- Closes the top and both ends of a rack power unit's steel chassis, and braces its front wall.
- Datum: middle, front face, underside (x, y, z; mm). Outside 444.5 wide, 43.5 high, back to y 114.3.
- Chassis end walls: outsides at x ±220.74, with M3 threads at y 16, 38, 76.3, 98.3 and z 10.75, 32.75. Screw heads are countersunk, Ø5.5, on toothed washers; mounting ears lie flat on the ends and share the front or the rear screws.
- Front wall: y 0 to 1.21, up to z 43.5. Rear wall's top: z 42.15.
- Front outlets: a hook at x −44 to −36 has its front at y 3.02 and reaches up to z 39.8; the moulding below it ends at z 34.8.
- Plugs push the front with 100 N and pull the hook with 70 N. The cord pulls the rear screws with 156 N.
- About 8 W must escape without a fan, mostly from a board at x 14 to 212, y 4 to 68. No finger may enter.
- 10,000 a year.

The gap between front wall and hook is 1.81 mm, which suits a 1.21 mm sheet with 0.3 mm on either side for paint and bend scatter. So the whole cover is 1.21 mm DC01, pierced and blanked in a die, folded on a brake and powder coated.

A flange 8 mm high drops into that gap. It backs the wall when a plug is pushed in, and overlaps the hook by 4.3 mm, 3.3 mm of it flat, when one is pulled out. It stops at x ±217, with reliefs at its ends, so that it and the cover's ends fold separately.

The ends carry sixteen countersunk holes. Their 3.9 mm bore leaves room for the toothed washers, which bite into the unpainted countersinks and earth the cover.

Above the board and just behind it are 306 vents of 2.5 mm, 15 cm² in all. Staggered rows leave 1.75 mm of steel between holes, more than the sheet's thickness.

CAD program (CadQuery, mm):

```python
"""Cover."""

import cadquery as cq

WIDTH, DEPTH, HEIGHT = 444.5, 114.3, 43.5
SHEET, BEND_R, CORNER_R = 1.21, 1, 0.6
MID = HEIGHT / 2
COAT_ROOM = 0.3
FLANGE_X, FLANGE_Y, FLANGE_H = 217, SHEET + COAT_ROOM, 8  # the cover's flange backs the front wall
FLANGE_RELIEF, FLANGE_ROOT = 1.5, 4.4  # width and end of its bend reliefs
END_SCREW_Y, END_SCREW_PITCH = 27, 22  # one square of screws at the front and one at the rear, so the ears reverse
END_SCREWS = [(y + i * END_SCREW_PITCH / 2, MID + j * END_SCREW_PITCH / 2)
              for y in (END_SCREW_Y, DEPTH - END_SCREW_Y) for i in (-1, 1) for j in (-1, 1)]
M3_SUNK_HEAD = 5.5
COVER_HOLE = 3.9
VENT_D, VENT_X, VENT_PITCH, VENT_ROW_PITCH, VENT_ROWS = 2.5, 54, 5.6, 3.2, 12
VENT_COLUMNS = [*range(48), *range(51, 54)]  # in half pitches; a plain band parts the two fields
VENTS = [(VENT_X + i * VENT_PITCH / 2, DEPTH / 2 + (j - (VENT_ROWS - 1) / 2) * VENT_ROW_PITCH)
         for i in VENT_COLUMNS for j in range(VENT_ROWS) if (i + j) % 2]

inside = (
    cq.Workplane("XY", origin=(0, FLANGE_Y, 0))
    .box(WIDTH - 2 * SHEET, DEPTH - FLANGE_Y, HEIGHT - SHEET, centered=(True, False, False))
    .edges("|Y and >Z").fillet(BEND_R)
)
cover = (
    cq.Workplane("XY", origin=(0, FLANGE_Y, 0))
    .box(WIDTH, DEPTH - FLANGE_Y, HEIGHT, centered=(True, False, False))
    .edges("|Y and >Z").fillet(BEND_R + SHEET)
    .cut(inside)
    .edges("|X and <Z").fillet(CORNER_R)
)
cover = cover.cut(
    cq.Workplane("XY")
    .box(2 * (FLANGE_X + FLANGE_RELIEF), 2 * FLANGE_ROOT, HEIGHT, centered=(True, True, False))
)

flange_inside = (
    cq.Workplane("XY", origin=(0, FLANGE_Y + SHEET, HEIGHT - FLANGE_H))
    .box(2 * FLANGE_X, FLANGE_H - SHEET, FLANGE_H - SHEET, centered=(True, False, False))
    .edges("|X and >Z and <Y").fillet(BEND_R)
)
flange = (
    cq.Workplane("XY", origin=(0, FLANGE_Y, HEIGHT - FLANGE_H))
    .box(2 * FLANGE_X, FLANGE_H, FLANGE_H, centered=(True, False, False))
    .edges("|X and >Z and <Y").fillet(BEND_R + SHEET)
    .cut(flange_inside)
)
cover = cover.union(flange)

for side in (-1, 1):
    end = cq.Plane(origin=(side * WIDTH / 2, 0, 0), xDir=(0, side, 0), normal=(side, 0, 0))
    cover = (
        cover.copyWorkplane(cq.Workplane(end))
        .pushPoints([(side * y, z) for y, z in END_SCREWS])
        .cskHole(COVER_HOLE, M3_SUNK_HEAD, 90, depth=SHEET)
    )

vents = (
    cq.Workplane("XY", origin=(0, 0, HEIGHT))
    .pushPoints(VENTS)
    .circle(VENT_D / 2)
    .extrude(-SHEET)
)
result = cover.cut(vents)
```
